Design the gear that turns a tool changer's shaft while letting it slide through. A round rack, 45 mm across with module 2 teeth at 20°, drives it with up to 6.9 kN on a pitch line 36 mm from the shaft axis, where the rack is 31.6 mm wide; the shaft has six spline teeth, 11.96 wide and 52 across on a 45 mm body, which enter from either end. Two bronze bushes with 62 mm bores, each 20 mm long, carry the gear, their facing rims 40.6 mm apart, all inside a 78 mm housing bore. It works in grease, and 400 a year are needed.

A pitch radius of 36 at module 2 gives 36 teeth. The load bears on the 31.6 mm that the round rack offers at its pitch line: 6,900 / (31.6 x 2 x 0.377) = 290 MPa at the root. That calls for 42CrMo4, hobbed, then nitrided.

The teeth are 38 mm wide, or 40 mm with the cheeks. The cheeks, 66.5 mm across, lie just under the 67 mm root circle, so the hob runs out freely and the teeth never rub on the bush rims. End play is 0.6 mm in all.

Journals of 61.94 mm bring the length to 80 mm and carry about 3 MPa. The 46 mm bore and its six 12 mm slots run right through, so one broach cuts them. The slots' flat floors lie 53 mm apart and their corners reach 54.3 mm, which leaves 6.3 mm under the teeth and 3.8 mm in the journals.

CAD program (CadQuery, mm):

```python
"""Pinion."""

from math import acos, cos, pi, radians, sin, tan
import cadquery as cq

MODULE, TEETH, PRESSURE_ANGLE, BACKLASH = 2, 36, 20, 0.04  # the backlash is cut into rack and pinion alike
PITCH_R, PITCH = MODULE * TEETH / 2, pi * MODULE
GEAR_D, GEAR_W, JOURNAL_D, JOURNAL_L, CHEEK_D, CHEEK_W = MODULE * (TEETH + 2), 38, 62, 20, 66.5, 40  # the cheeks keep the teeth off the bushes
PINION_L = CHEEK_W + 2 * JOURNAL_L
SPLINES = 6
SPLINE_ROOT = 46
SPLINE_W = 12
SLOT_SPAN = 53
RUN = 0.06


def land(d, start, end, first=0.0, last=0.0):
    """One diameter with a chamfer at each end; negative chamfers open a bore."""
    return [(d - 2 * first, start)] * bool(first) + [(d, start + abs(first)), (d, end - abs(last))] + [(d - 2 * last, end)] * bool(last)


GEAR_Z, CHEEK_Z = (((PINION_L - w) / 2, (PINION_L + w) / 2) for w in (GEAR_W, CHEEK_W))
PINION = (land(JOURNAL_D - RUN, 0, CHEEK_Z[0], 1) + land(CHEEK_D, CHEEK_Z[0], GEAR_Z[0]) + land(GEAR_D, *GEAR_Z)
          + land(CHEEK_D, GEAR_Z[1], CHEEK_Z[1]) + land(JOURNAL_D - RUN, CHEEK_Z[1], PINION_L, 0, 1), land(SPLINE_ROOT, 0, PINION_L, -1, -1))


def half_section(outside, inside):
    """The outline that a turned part is revolved from."""
    return cq.Workplane("XZ").polyline([(d / 2, z) for d, z in outside + inside[::-1]]).close()


def gap_flank(r):
    """The point at radius r on the involute beside a tooth gap that lies on the x axis."""
    pressure = radians(PRESSURE_ANGLE)
    here = acos(min(1, PITCH_R * cos(pressure) / r))
    angle = (PITCH / 2 + BACKLASH) / (2 * PITCH_R) + tan(here) - here - tan(pressure) + pressure
    return r * cos(angle), r * sin(angle)


flank = [gap_flank(PITCH_R + k * MODULE) for k in (-1.25, -0.8, -0.4, 0, 0.5, 1.1)]
mirrored = [(x, -y) for x, y in reversed(flank)]
gap = (
    cq.Workplane("XY", origin=(0, 0, GEAR_Z[0]))
    .moveTo(*flank[0])
    .spline(flank[1:], includeCurrent=True)
    .lineTo(*mirrored[0])
    .spline(mirrored[1:], includeCurrent=True)
    .close()
    .extrude(GEAR_W)
    .val()
)
gaps = (
    cq.Workplane("XY")
    .polarArray(0, 180 / TEETH, 360, TEETH)
    .eachpoint(lambda loc: gap.moved(loc), True)
)
slots = (
    cq.Workplane("XY")
    .polarArray(0, 0, 360, SPLINES // 2)
    .box(SLOT_SPAN, SPLINE_W, PINION_L, centered=(True, True, False), combine=False)
)

result = half_section(*PINION).revolve(360, (0, 0), (0, 1)).cut(gaps).cut(slots)
```
